Welding wire picks up grinding dust if its spool stands open. A clear domed cover goes over the spool from the front; this part closes it behind.

The cover's rim is a flat circle 336 mm across, centred on the spool's axis. A hand knob on that axis presses it backwards, and it should meet this part all round. Behind is a flat steel bracket that backs only some of the circle. In front stands the spool's spindle, whose flange is 96 mm across. Three M8 screws, evenly spaced on a 76 mm circle about the axis, pass from the bracket through this part into the flange.

The spool's weight goes through the spindle and its screws. This part is clamped between flange and bracket and otherwise carries only the cover's rim. It sees warm workshop air and a stray spark. The operator should be able to look in from behind. Yearly need: 2,000.

The job is a flat, clear disc, so it is cut from polycarbonate sheet. Polycarbonate is tough enough not to crack at the screw holes, and a steel-rule die cuts outline and holes in one stroke.

At 338 mm the disc stands 1 mm beyond the cover's rim all round, so the rim still lands on it when the cover sits slightly off centre. Three 9 mm holes clear the M8 screws. There is no hole in the middle, as nothing passes through there.

The sheet is 2 mm thick. Outside the spindle's flange it has 120 mm of free width wherever the bracket doesn't back it, so the knob should be turned only until the rim touches. Plastic under a screwed flange also creeps. The screws need a locking compound that doesn't attack polycarbonate, and their hold should be checked after the first weeks of use.

CAD program (OpenSCAD, mm):

```openscad
// Spool back. The spool's axis is at x = -228, y = 342. The face at z = 0 lies against the spindle's flange, and z points back to the bracket.

$fn = 360;

eps = 0.01;

clear_8 = 9;
spool = [-228, 342];
spool_back_sheet = 2;
spindle_circle = 76;
spindle_angles = [-45, 75, 195];
spool_cover_d = 336;
spool_back_d = spool_cover_d + 2;

module spool_holes() {
    for (angle = spindle_angles)
        rotate([0, 0, -angle])
            translate([spindle_circle / 2, 0, -eps])
                cylinder(d = clear_8, h = spool_back_sheet + 2 * eps);
}

module spool_back() {
    translate(spool)
        difference() {
            cylinder(d = spool_back_d, h = spool_back_sheet);
            spool_holes();
        }
}

spool_back();
```
